The head of a barrel-shaped camera mount, about 59 mm across, has an opening in its back, and this cover closes it flush with the skin. From the seam's middle on the barrel's axis, the opening runs from 8.5 to 47 mm; it is 43 mm high at 17.5 mm behind the axis, where its top and bottom flare outward by 25 degrees. Its corners have a radius of 5 mm. Lengthwise the skin follows an arc of 420 mm radius, which is highest, 29.5 mm from the axis, 5 mm from the seam's middle on the side away from the head; at the opening's far end it has fallen to 26.3 mm. A ledge 1.3 mm wide lies 0.9 mm under the skin all round. A circuit board's rear face stands 19.2 mm behind the axis, with screw holes at 29 mm along, 11.25 mm above and below the middle, and M2 threads beyond them. The user must reach a rubber button at 20 mm, which is 8 mm across and has a flange 26 mm behind the axis, and plug a USB cable with an 8 × 12 mm body in at 39 mm, where a soft cap fits flush. Make 1,000 a year, painted to match the head.

Flush fit and two user openings call for a moulded piece: PC-ABS, parted along the outer edge of its skin, then painted like the head.

The rim is 0.9 mm thick and lies on the ledge with 0.12 mm of play all round. Inside the ledge the cover thickens to 1.8 mm. Its top and bottom follow the opening's flare, so they meet the round skin steeply and leave no feather edge.

Two posts reach down to the board. M2 screws in deep wells pass through them and the board into the threads, so they clamp cover and board together; 1.8 mm of plastic lies under each head. A collar round the 8 mm button hole presses on the button's flange and traps it.

The port is 9 × 13 mm, which lets the plug's body in. A recess 0.7 mm deep round it sinks the cap's lip, and a notch at one side lets a fingernail under.

The model, in build123d:

```python
"""Rear cover."""

import functools
import math
from build123d import *

HALF = 60
BARREL_R = 29.5
CROWN, CROWN_X = 420, -5  # radius of the flank's arc, and where it is highest
DOME = 60  # radius of the ends
EDGE = 5.5
WALL = 1.8
DRAFT = 1
COVER_X0, COVER_X1, COVER_Z, COVER_CORNER, COVER_LEDGE = 8.5, 47, 21.5, 5, 1.3
COVER_Y, COVER_FLARE = 17.5, 25  # where the cover has its named height; its top and bottom edges flare by that angle
COVER_PLAY = 0.12
COVER_SEAT = 21  # under the screw heads
BUTTON_X, BUTTON_D, BUTTON_SEAT = 20, 8, 26
PORT_X, PORT_W, PORT_L, PORT_LIP, PORT_LIP_T = 39, 9, 13, 0.8, 0.7
RAIL_Y = 18
RAIL_Z0 = 9
RAIL_Z1 = 13.5
BOARD_T = 1.2
MAIN_BACK = RAIL_Y + BOARD_T
MAIN_SCREWS, COVER_SCREWS = [[(x, side * (RAIL_Z0 + RAIL_Z1) / 2) for side in (-1, 1)] for x in (15.5, 29)]  # x, z


def back_plane(y):
    """A plane across y, seen from behind: sketch on it at (x, -z)."""
    return Plane((0, y, 0), x_dir=(1, 0, 0), z_dir=(0, 1, 0))


@functools.cache
def barrel(wall=0.0, side=1):
    """Half of the barrel, `wall` inside its skin, toward +x or -x. It starts a little across the seam."""
    with BuildPart() as half:
        with BuildSketch() as profile:
            with Locations((side * CROWN_X, BARREL_R - CROWN)):
                Circle(CROWN - wall)
            with Locations((side * (HALF - DOME), 0)):
                Circle(DOME - wall, mode=Mode.INTERSECT)
            with Locations((side * (HALF + CROWN_X + 1), HALF)):
                Rectangle(2 * HALF, 2 * HALF, mode=Mode.INTERSECT)
            fillet(profile.vertices().filter_by(lambda v: v.Y > 1 and side * v.X > HALF / 2), EDGE - wall)
        revolve(axis=Axis.X)
    return half.part


def cover_prism(inset):
    """The rear cover's outline, drawn in by `inset`. Its ends have draft toward the back; top and bottom flare, so that they meet the skin steeply and leave no feather edge."""
    with BuildPart() as prism:
        for y in (BARREL_R / 3, BARREL_R):
            longer, higher = (y - BARREL_R) * math.tan(math.radians(DRAFT)), (y - COVER_Y) * math.tan(math.radians(COVER_FLARE))
            with BuildSketch(back_plane(y)):
                with Locations(((COVER_X0 + COVER_X1) / 2, 0)):
                    RectangleRounded(COVER_X1 - COVER_X0 + 2 * (longer - inset), 2 * (COVER_Z + higher - inset), COVER_CORNER - inset)
        loft(ruled=True)
    return prism.part


def port_prism(inset):
    with BuildPart() as prism:
        with BuildSketch(back_plane(BARREL_R)):
            with Locations((PORT_X, 0)):
                RectangleRounded(PORT_W - 2 * inset, PORT_L - 2 * inset, 2.5 - inset)
        extrude(amount=MAIN_BACK + 4 - BARREL_R, taper=DRAFT)
    return prism.part


def cover_pockets():
    """Screw wells, button hole and port, all drawn from outside."""
    pockets = [port_prism(0), Solid.make_cone(BUTTON_D / 2 - 0.02, BUTTON_D / 2 + 0.06, 5, back_plane(BUTTON_SEAT - 1).shift_origin((BUTTON_X, BUTTON_SEAT - 1, 0)))]
    for x, z in COVER_SCREWS:
        pockets.append(Solid.make_cone(2.2, 2.35, 8, Plane((x, COVER_SEAT, z), z_dir=(0, 1, 0))) + Solid.make_cone(1.15, 1.2, 3, Plane((x, MAIN_BACK - 0.5, z), z_dir=(0, 1, 0))))
    return pockets


def cover_bosses():
    posts = [Solid.make_cone(3.3, 3.45, 9, Plane((x, MAIN_BACK, z), z_dir=(0, 1, 0))) for x, z in COVER_SCREWS]
    collar = Solid.make_cone(BUTTON_D / 2 + 1.1, BUTTON_D / 2 + 1.2, 3, Plane((BUTTON_X, BUTTON_SEAT, 0), z_dir=(0, 1, 0)))
    return [post & barrel(WALL / 3) for post in (*posts, collar)]


with BuildPart() as cover:
    add(cover_prism(COVER_PLAY) & barrel())
    add(barrel(WALL / 2), mode=Mode.SUBTRACT)
    add((cover_prism(COVER_LEDGE + 3 * COVER_PLAY) & barrel(WALL / 4)) - barrel(WALL))
    add(cover_bosses())
    add(cover_pockets(), mode=Mode.SUBTRACT)
    with BuildSketch(back_plane(BARREL_R), mode=Mode.PRIVATE) as notch:  # a fingernail gets under the port cap's lip
        with Locations((PORT_X, -PORT_L / 2 - PORT_LIP)):
            RectangleRounded(5, 5, 1.5)
    add(port_prism(-PORT_LIP - COVER_PLAY) + extrude(notch.sketch, amount=-6, taper=DRAFT, mode=Mode.PRIVATE) - barrel(PORT_LIP_T), mode=Mode.SUBTRACT)

result = cover.part
```
